Please design the housing that holds a roller's end bearing in a floor-scrubbing robot. It sits on the outer face of a 2 mm side plate; take that face and the roller's axis as datum.

- Bearing: 608 (8 × 22 × 7 mm), lying against the plate, which has a 19 mm hole there.
- The plate has M4 nuts 20 mm to either side of the axis.
- A circlip on the 8 mm journal, 7 to 7.8 mm from the plate, is fitted from outside with pliers. Its lugs reach 7.3 mm from the axis.
- A belt pulley turns 10 mm from the plate. From 7.5 mm outward a guard leaves 46 mm of diameter.

The belt and roller load the bearing with up to 200 N radially. Water and detergent splash it. We need 12,000 a year.

At 12,000 a year a mould pays. PA6-GF30 is stiff enough: 200 N on 22 × 7 mm is only 1.3 MPa.

A moulded bore will not hold a bearing fit, so the cup is moulded at 21.6 mm and milled to 21.94 mm. That grips the bearing by 0.06 mm. A small chamfer at the mouth guides it in.

The cup is 28 mm outside, which leaves a 3 mm wall, and 9 mm high, 1 mm short of the pulley. Its last 2 mm close in to 19 mm. This lip holds the bearing against the plate, and its opening still lets the circlip and pliers through.

Two ears, 52 mm over all and 3.4 mm thick, take the M4 screws in 4.5 mm holes. They stay below the guard's edge. The outside has 1° of draft away from the plate, so the mould needs no slides.

The model, in FreeCAD:

```python
"""Bearing housing."""

import math
import FreeCAD as App
import Part
from FreeCAD import Vector

CLEAR_M4 = 4.5

BEARING_D, BEARING_W, HOUSING_LENGTH, HOUSING_EAR = 22, 7, 52, 3.4  # 608 bearing
BEARING_SEAT = BEARING_D - 0.06
HOUSING_SCREWS = [(-20, 0), (20, 0)]
SEAL_D = 19


def outline(du, dv, r, z, inset=0):
    """A wire of lines and arcs round a centred rectangle at height z, drawn in all round by inset."""
    x, y, r = du / 2 - inset, dv / 2 - inset, r - inset
    corners = [(x - r, y - r, 0), (r - x, y - r, 90), (r - x, r - y, 180), (x - r, r - y, 270)]
    bends = []
    for cx, cy, start in corners:
        angles = [math.radians(start + turn) for turn in (0, 45, 90)]
        bends.append([Vector(cx + r * math.cos(a), cy + r * math.sin(a), z) for a in angles])
    edges = []
    for bend, following in zip(bends, bends[1:] + bends[:1]):
        edges.append(Part.Arc(*bend).toShape())
        edges.append(Part.LineSegment(bend[2], following[0]).toShape())
    return Part.Wire(edges)


def prism(du, dv, r, start, end, draft):
    """An outline lofted from start to end. It narrows by draft on the way."""
    inset = (end - start) * math.tan(math.radians(draft))
    return Part.makeLoft([outline(du, dv, r, start), outline(du, dv, r, end, inset)], True, True)


def rod(d, start, end, at=(0, 0), draft=0):
    """A cylinder from start to end, or a cone that narrows by draft."""
    length = end - start
    base = Vector(at[0], at[1], start)
    if draft:
        return Part.makeCone(d / 2, d / 2 - length * math.tan(math.radians(draft)), length, base)
    return Part.makeCylinder(d / 2, length, base)


def bearing_housing_blank():
    """On a side plate's outer face, z = 0."""
    housing = prism(HOUSING_LENGTH, 13, 6, 0, HOUSING_EAR, draft=1)
    housing = housing.fuse(rod(28, 0, 9, draft=1)).removeSplitter()
    for tool in (rod(BEARING_D - 0.4, 0, BEARING_W, draft=1), rod(SEAL_D, 0, 9), rod(BEARING_D + 1, 0, 1, draft=45)):
        housing = housing.cut(tool)
    for point in HOUSING_SCREWS:
        housing = housing.cut(rod(CLEAR_M4, 0, HOUSING_EAR, point))
    return housing


housing = bearing_housing_blank().cut(rod(BEARING_SEAT, 0, BEARING_W))

result = housing.removeSplitter()
Part.show(result)
```
